In a crawler's track frame, a recoil spring pushes rearward against a fixed abutment. That abutment is your part.

Datum is the spring's axis. The frame's two side plates stand 172 mm apart, with the axis midway. A 3 mm horizontal sheet lies 33 above the axis. The spring is 62 outside. A 16 mm rod slides through the abutment along the axis, and its nut bears on the far face.

The spring is fitted at 5.3 kN. When a stone jams the track, the force rises to 10.8 kN. Everything runs in muddy water. 120 a year.

A plain plate of 10 mm S235 closes the space between the side plates: 172 wide and 63 high, laser cut, welded and painted with the frame. It reaches 30 below the axis, nearly the full radius of the spring. The 16.4 hole guides the 16 rod.

Strength decides how it is held. Built in at its two ends alone, it would see 10.8 kN × 172 / 8 = 232 N m. Through the hole the section is 46.6 × 10, with a modulus of 777 mm³, so the stress would be 300 MPa, above yield. The top edge is therefore welded to the horizontal sheet as well. It lies only 33 from the load and takes a good share in the sheet's own plane. How the load divides is not a one-line sum, so a jam load test should confirm it.

The model, in CadQuery:

```python
"""Spring stop, drawn lying flat: x runs across the frame from the spring's axis, y up from the ground under the tracks; the axis is at y = 212."""

import cadquery as cq

FRAME_T, WALL_X, SKIRT_X = 8, 302, 482
BAY_W = SKIRT_X - WALL_X - FRAME_T  # between wall and skirt
WEB_Z = 245
SPRING_Z = 212
STOP_T = 10
STOP_LOW = 182
ROD_HOLE = 16.4

stop = (
    cq.Workplane("XY")
    .center(0, (STOP_LOW + WEB_Z) / 2)
    .rect(BAY_W, WEB_Z - STOP_LOW)
    .extrude(STOP_T)
    .cut(cq.Workplane("XY").center(0, SPRING_Z).circle(ROD_HOLE / 2).extrude(STOP_T))
)

result = stop
```
